A motor's encoder needs a closed lid that also carries its cable receptacle. All distances are measured rearward from the joint with the encoder's base, or from the shaft axis.

- Base: register 75.94 across and 2.5 high, with a 1.5 mm O-ring round it. M3 threads at (24, -38), (38, 24), (-24, 38) and (-38, -24), to the right and up from the shaft axis as seen from the motor's front.
- Four M4 screw heads, 7 across, on a 94 circle at 45° must stay reachable from behind with the lid on.
- Inside: a board 68 across with plugs reaching 14 mm back, and leads that bend round at 20 mm.
- Receptacle: axis 17.3 mm back, seat 42.5 mm above the shaft axis. Flange 21 square, M2.5 screws on a 16 square, body 13 across. Sealed by a flat gasket.
- Depth at most 35 mm.
- IP67, coolant splash, knocks in transit.
- 6,000 a year.

A cup 83 across and 28.5 deep gives 26 mm inside, enough for the plugs and the bend of the leads. It is die-cast in A380, since a metal shell stands knocks and a die forms cup, flange and pad together. The end wall is 2.5 mm. The side wall is about 4 mm, so that the joint's O-ring groove has metal round it.

The flange is 7 mm thick and shaped as a cross with arms 57.5 wide. Its cut-out corners leave the four M4 heads open to a key from behind, so the whole encoder comes off with its lid on.

On top, a pad 26 wide is milled flat at 42.5 for the gasket. The wall under it is 6.2 mm thick. The M2.5 holes go about 5 mm deep, so they stay blind and no coolant can follow a screw inside. The joint face, recess and groove are turned together.

The part in CadQuery (millimetres):

```python
"""Encoder cover. z = 0 is the joint with the base, rearward is -z, and the receptacle's seat faces +y."""

import math
import cadquery as cq

STOCK = 0.5
FILLET = 1.5  # in the floors of cast pockets
GLAND_WIDE = 2
GLAND_DEEP = 1.15
THREADS = {2.5: 0.45, 3: 0.5, 4: 0.7, 5: 0.8, 8: 1.25}  # size: pitch
TAP_DRILL = {2.5: 2.05, 3: 2.5, 4: 3.3, 5: 4.2, 8: 6.8}
CLEAR = {2.5: 2.9, 3: 3.4, 4: 4.5, 5: 5.5, 8: 9}
DRILL_POINT = 140
FLANGE_T, FRAME_L, BRACKET_L, HOUSING_L, BOSS_L, SPACER_T, BASE_L, COVER_L = 18, 99, 30, 42, 7, 2, 6.5, 28.5
FRAME_X = -FLANGE_T
BRACKET_X = FRAME_X - FRAME_L
HOUSING_X = BRACKET_X - BRACKET_L
SPACER_X = HOUSING_X - HOUSING_L - BOSS_L
BASE_X = SPACER_X - SPACER_T
COVER_X = BASE_X - BASE_L
OCTAGON = 85
REGISTER_D = 76
REGISTER_BORE = 70
REGISTER_L = 2.5
COVER_D, COVER_WALL, COVER_FLANGE, COVER_ARM, COVER_PAD_W, COVER_PAD_WALL = 83, 2.5, 7, 57.5, 26, 6.2
COVER_SCREWS = [(-24, 38), (-38, -24), (24, -38), (38, 24)]
CM_HOLES = 16
CM_HOLE = 13.5
CM_THREAD = 3.7
ENCODER_PLUG_X, ENCODER_PLUG_Z = -221.8, OCTAGON / 2


def square(pitch):
    return [(x * pitch / 2, y * pitch / 2) for x, y in ((1, 1), (-1, 1), (-1, -1), (1, -1))]


def lean(length, angle):
    return length * math.tan(math.radians(angle))


def prism(section, z0, z1, draft):
    """Lofts a section from z0 down to z1, narrowing by its draft."""
    wires = [
        section(cq.Workplane("XY", origin=(0, 0, z0)), 0).val(),
        section(cq.Workplane("XY", origin=(0, 0, z1)), lean(z0 - z1, draft)).val(),
    ]
    return cq.Workplane(obj=cq.Solid.makeLoft(wires, True))


def recess(diameter, depth, z, way):
    """Contour of the bore for a spigot, from the face at z inward along way, with the O-ring's groove in its mouth."""
    r, groove = diameter / 2, z + way * GLAND_DEEP
    return [(r + GLAND_WIDE, z), (r + GLAND_WIDE, groove), (r + 0.3, groove), (r, groove + way * 0.3), (r, z + way * depth)]


def drill_depth(size, depth):
    """Full-diameter depth of the hole under a thread."""
    return depth + 2 * THREADS[size]


def tapped_hole(size, depth):
    """Blind tapped hole, down -y from the origin."""
    core, deep = TAP_DRILL[size] / 2, drill_depth(size, depth)
    return (
        cq.Workplane("XY")
        .polyline([(0, 1), (size / 2, 1), (size / 2, -depth), (core, -depth), (core, -deep), (0, -deep - lean(core, 90 - DRILL_POINT / 2))])
        .close()
        .revolve(360, (0, 0, 0), (0, 1, 0))
    )


COVER_FRONT = [(OCTAGON * 0.65, 0), *recess(REGISTER_D, REGISTER_L + 0.5, 0, -1), (REGISTER_BORE / 2 - 1, -REGISTER_L - 0.5)]
ENCODER_PLUG_AT = (0, ENCODER_PLUG_X - COVER_X)
ENCODER_PLUG_SCREWS = [(x, ENCODER_PLUG_AT[1] + z) for x, z in square(CM_HOLES)]


def flange(plane, inset):
    """Outline of the four arms, drawn in by inset."""
    end, side = OCTAGON / 2 - inset, COVER_ARM / 2 - inset
    corner, notch = 1 - inset, 4 + inset
    outline = plane.moveTo(end, corner - side)
    for c, s in ((1, 0), (0, 1), (-1, 0), (0, -1)):
        points = [
            (end, side - corner),
            (end - corner, side),
            (side + notch, side),
            (side, side + notch),
            (side, end - corner),
            (side - corner, end),
        ]
        p = [(c * x - s * y, s * x + c * y) for x, y in points]
        outline = (
            outline.lineTo(*p[0])
            .tangentArcPoint(p[1], relative=False)
            .lineTo(*p[2])
            .tangentArcPoint(p[3], relative=False)
            .lineTo(*p[4])
            .tangentArcPoint(p[5], relative=False)
        )
    return outline.close()


def cup(plane, inset):
    """Outline of the round cup with the receptacle's pad, drawn in by inset."""
    r, x, corner = COVER_D / 2 - inset, COVER_PAD_W / 2 - inset, 1.5 - inset
    top = ENCODER_PLUG_Z + 2.4 * STOCK - inset
    y = math.sqrt(r**2 - x**2)
    return (
        plane.moveTo(x, y)
        .lineTo(x, top - corner)
        .tangentArcPoint((x - corner, top), relative=False)
        .lineTo(corner - x, top)
        .tangentArcPoint((-x, top - corner), relative=False)
        .lineTo(-x, y)
        .threePointArc((0, -r), (x, y))
        .close()
    )


def room(plane, inset):
    """Outline of the room inside, drawn in by inset."""
    r = REGISTER_D / 2 - STOCK - inset
    y = ENCODER_PLUG_Z - COVER_PAD_WALL - inset  # keeps the receptacle's screw holes blind
    x = math.sqrt(r**2 - y**2)
    return plane.moveTo(x, y).lineTo(-x, y).threePointArc((0, -r), (x, y)).close()


def cover_casting():
    dome = (
        prism(cup, STOCK, -COVER_L, 1.5)
        .faces("<Z")
        .edges()
        .filter(lambda edge: edge.Length() > COVER_D)
        .fillet(COVER_WALL)
    )
    pocket = prism(room, STOCK, COVER_WALL - COVER_L, 1.8).faces("<Z").edges().fillet(FILLET)
    return prism(flange, STOCK, -COVER_FLANGE, 1.5).union(dome).cut(pocket)


# all that lies in front of the turned contour
front = (
    cq.Workplane("XZ")
    .polyline([*COVER_FRONT, (COVER_FRONT[-1][0], 10), (COVER_FRONT[0][0], 10)])
    .close()
    .revolve(360, (0, 0, 0), (0, 1, 0))
)
screw_holes = (
    cq.Workplane("XY", origin=(0, 0, 1))
    .pushPoints(COVER_SCREWS)
    .circle(CLEAR[3] / 2)
    .extrude(-(COVER_FLANGE + 1.1))
)
seat = (
    cq.Workplane("XY", origin=(0, ENCODER_PLUG_Z + 5, 1))
    .rect(OCTAGON, 10)
    .extrude(-(COVER_L + 2))
)
plug_hole = (
    cq.Workplane("XZ", origin=(0, ENCODER_PLUG_Z, 0))
    .center(*ENCODER_PLUG_AT)
    .circle(CM_HOLE / 2)
    .extrude(12)
)

cover = cover_casting().cut(front).cut(screw_holes).cut(seat).cut(plug_hole)
for x, z in ENCODER_PLUG_SCREWS:
    cover = cover.cut(tapped_hole(2.5, CM_THREAD).translate((x, ENCODER_PLUG_Z, z)))

result = cover
```
